- Job: hold a round glass pane in the tail of a pipe crawler, in front of a camera or a lamp.
- Datum: the tail's outer face, depths measured inward.
- Pane: 18 mm across, 2 mm thick, its front at 3 mm depth.
- Hole in the tail: M20 x 0.75, threaded to 3.4 mm depth; sealant goes in with the part.
- Gas at 1 bar behind the pane pushes it outward.
- Keep at least 15 mm of the pane clear, and don't shade a wide view.
- Nothing may stand out from the tail's face. It must unscrew for a new pane.
- Sewage, -10 to 50 °C.
- 400 a year.

One bar on an 18 mm pane is 0.1 x π x 9² = 25 N, so strength isn't the issue; corrosion, view and removal are. A plain threaded ring does it, turned from 303 bar, which cuts cleanly and needs no coating.

It is 3 mm long, so it meets the pane with its face flush. The 16.5 mm eye overlaps the glass by 0.75 mm all round and leaves more than the 15 mm asked. Over the last millimetre the eye opens at 45° to 18.5 mm, which keeps the rim out of a wide view.

The inner end is chamfered 0.5 mm to start the thread and leave room for sealant. With no head to grip, the face has two slots, 1.5 mm wide and 0.7 mm deep, for a ring key.

The model, in CadQuery:

```python
"""Rear bezel."""

import cadquery as cq

BEZEL_L = 3
BEZEL_NOSE = 0.5
BEZEL_CONE = 1
BEZEL_SLOT = (1.5, 0.7)
REAR_MOUTH = 20
REAR_EYE = 16.5

mouth = REAR_MOUTH
eye = REAR_EYE

# Its face is on z = 0.
ring = (
    cq.Workplane("XZ")
    .polyline([
        (mouth / 2 - 0.2, 0),
        (mouth / 2, -0.2),
        (mouth / 2, BEZEL_NOSE - BEZEL_L),
        (mouth / 2 - BEZEL_NOSE, -BEZEL_L),
        (eye / 2, -BEZEL_L),
        (eye / 2, -BEZEL_CONE),
        (eye / 2 + BEZEL_CONE, 0),
    ])
    .close()
    .revolve(360, (0, 0, 0), (0, 1, 0))
)

slot = cq.Workplane("XY").rect(2 * mouth, BEZEL_SLOT[0]).extrude(-BEZEL_SLOT[1])

result = ring.cut(slot)
```
